Two hand-turned latches hold a cabinet door shut against its sponge seal. 100 a year.

Heights count from the face of the post that carries the pivot, distances from the pivot's axis.
- Pivot: shoulder 23 across up to 10, then a stem 12.34 across up to 19.5. A weld bead round its foot stays within 33 across and 5 high.
- On the shoulder lies a wave spring, 15.6 across and 0.9 high when fitted. On the stem's end sit a washer 18 x 1.6 and a screw head 10 across and 6 high.
- Door: outer face at 16 when shut, edge 43 from the axis. Before latching it stands up to 6 proud on its seal.
- One bare hand turns it either way, and it must stay where it is left.
- The door's paint must not be scratched.
- Wet, with some abrasive; no oiling.

It rubs on paint and on a steel stem, unoiled, so I choose acetal. At 100 a year it is milled from solid; a mould wouldn't pay.

The hub is 54 mm across, which fills a hand and, turned away, clears the door's edge by 16 mm. A tongue reaches 56 mm and so laps the door by 13. Its underside lies at 16 mm, the shut door's height. From a flat 4 mm wide a ramp rises to each side at 29 degrees. At the tongue's flanks it has risen at least 8 mm, so it catches a door standing 6 mm proud from either direction. A short ramp at the tip eases the start.

Inside, a web 8.6 mm thick lies between spring and washer, and their friction holds the latch where it is left. A recess 8.5 mm deep sinks the screw's head. The bore's mouth is widened to 34 mm to clear the weld. The upper edges are rounded by 3 mm for the hand.

The part in build123d (millimetres):

```python
"""Latch. A turn button. The ramps under its tongue draw the door onto its seal."""

import math
from collections import namedtuple
from build123d import *

HALF = 550  # half the width and depth over the posts
DOOR_FACE = 566
LATCH_D = 54
LATCH_H = 28
LATCH_REACH = 56
PIVOT_D, PIVOT_H, PIVOT_STEM, LATCH_SEAT, LATCH_GAP = 24, 10, 12.5, 19.5, 0.5
LATCH_TAPER, LATCH_EDGE, LATCH_RECESS, LATCH_RELIEF = 10, 3, 19, (34, 5)  # the relief clears the pivot's weld
RAMP_FROM, LATCH_RAMP, TIP_RAMP = 38, (2, 22, 11), (9, 3)  # across the tongue: from, to and rise; at its tip: length and rise
UP = (Align.CENTER, Align.CENTER, Align.MIN)
CUT = Mode.SUBTRACT
WaveWasher = namedtuple("WaveWasher", "outside bore thickness height waves")
LATCH_SPRING = WaveWasher(15.6, 12.8, 0.2, 0.9, 3)  # it pushes with 20 N


def outline(*points):
    """A closed outline through the points; a third number rounds that corner."""
    face = Face(Wire.make_polygon([(*p[:2], 0) for p in points]))
    face = face if face.normal_at().Z > 0 else Face(Wire.make_polygon([(*p[:2], 0) for p in points[::-1]]))
    for x, y, radius in [p for p in points if len(p) == 3]:
        face = face.fillet_2d(radius, face.vertices().sort_by_distance((x, y, 0))[:1])
    return Sketch([face])


def at(place, x=0, y=0, z=0):
    """Where the point (x, y, z) lands when the place moves or turns it."""
    return tuple((place * Pos(x, y, z)).position)


def latch_outline():
    """The hub, and a tongue whose flanks leave it at a tangent."""
    x, y, _ = at(Rot(0, 0, -LATCH_TAPER), y=LATCH_D / 2)
    tip = y - (LATCH_REACH - x) * math.tan(math.radians(LATCH_TAPER))
    with BuildSketch() as plan:
        with BuildLine():
            Polyline((x, -y), (LATCH_REACH, -tip), (LATCH_REACH, tip), (x, y))
            ThreePointArc((x, y), (-LATCH_D / 2, 0), (x, -y))
        make_face()
        fillet(plan.vertices().group_by(Axis.X)[-1], 5)
    return plan.sketch


under, spring, (flat_to, ramp_to, rise) = DOOR_FACE - HALF, PIVOT_H + LATCH_SPRING.height, LATCH_RAMP
with BuildPart() as part:
    with Locations((0, 0, LATCH_GAP)):
        Cylinder(LATCH_D / 2, under - LATCH_GAP, align=UP)
    extrude(Pos(0, 0, under) * latch_outline(), LATCH_H - under)
    fillet(part.edges().group_by(Axis.Z)[-1], LATCH_EDGE)
    for side in (-1, 1):
        extrude(Plane.YZ.offset(RAMP_FROM) * outline((side * flat_to, under), (side * ramp_to, under), (side * ramp_to, under + rise)), LATCH_REACH, mode=CUT)
    extrude(Plane.XZ * outline((LATCH_REACH - TIP_RAMP[0], under), (LATCH_REACH, under), (LATCH_REACH, under + TIP_RAMP[1])), LATCH_D / 2, both=True, mode=CUT)
    for bore, depth in (LATCH_RELIEF, (PIVOT_D, spring), (PIVOT_STEM, LATCH_H)):
        Cylinder(bore / 2, depth, align=UP, mode=CUT)
    with Locations((0, 0, LATCH_H)):
        Hole(LATCH_RECESS / 2, LATCH_H - LATCH_SEAT)

result = part.part
```
